Between a robot's wrist and its wafer blade lies a thin piece on which the blade's three levelling screws stand. The wrist's hub is aluminium, 43 mm across and open to 28 mm in the middle. A 27.96 mm seal carrier rises there, 1 mm above the hub's face, to meet the blade. Four 4-40 screws on a 35.3 mm circle pull the blade down, and the levelling screws, M4 with flat 2.5 mm tips at radius 17.5, each press with up to 1.3 kN. Half a millimetre below the hub's face lies a still lid with a 44 mm hole, and dust must not find a straight way out of that gap. The blade's root is 54 mm across. Clean air, 300 a year.

A 2.5 mm tip has 4.9 mm² of area, so 1.3 kN presses with 265 MPa. That is close to the yield point of 6061 aluminium, and a dent in the hub would cost the blade its level. Full-hard 301 strip bears it. Spread through 1 mm of steel to a spot about 4.5 mm wide, the load on the hub falls to roughly 80 MPa.

The seal carrier's height sets the thickness at 1 mm. The bore is 28.3 mm, which clears the carrier.

Outside, I let the ring grow to 52 mm. It then reaches 4 mm over the lid all round, with 0.5 mm between, so air has to turn a corner to leave the gap. It still hides under the blade's root.

Four 3.2 mm holes pass the blade's screws, which hold the ring as well. It is flat, so a laser cuts it in one go.

CAD program (OpenSCAD, mm):

```openscad
// Seat ring. The hard seat of the levelling screws; it reaches over the lid, and makes the wrist's gap a labyrinth.

$fn = 96;
eps = 0.01;

UNC4_CLEAR = 3.2;
WRIST_SWIVEL_D = 28;
SEAT_RING_D = 52;
SEAT_RING_T = 1;
BLADE_SCREWS_D = 35.3;
BLADE_SCREWS = 4;


module circle_of(d, count, start = 0) {
    for (k = [0 : count - 1])
        rotate([0, 0, start + 360 * k / count])
            translate([d / 2, 0, 0])
                children();
}


difference() {
    cylinder(d = SEAT_RING_D, h = SEAT_RING_T);
    translate([0, 0, -eps])
        cylinder(r = WRIST_SWIVEL_D / 2 + 0.15, h = SEAT_RING_T + 2 * eps);
    translate([0, 0, -eps])
        circle_of(BLADE_SCREWS_D, BLADE_SCREWS, 45)
            cylinder(d = UNC4_CLEAR, h = SEAT_RING_T + 2 * eps);
}
```
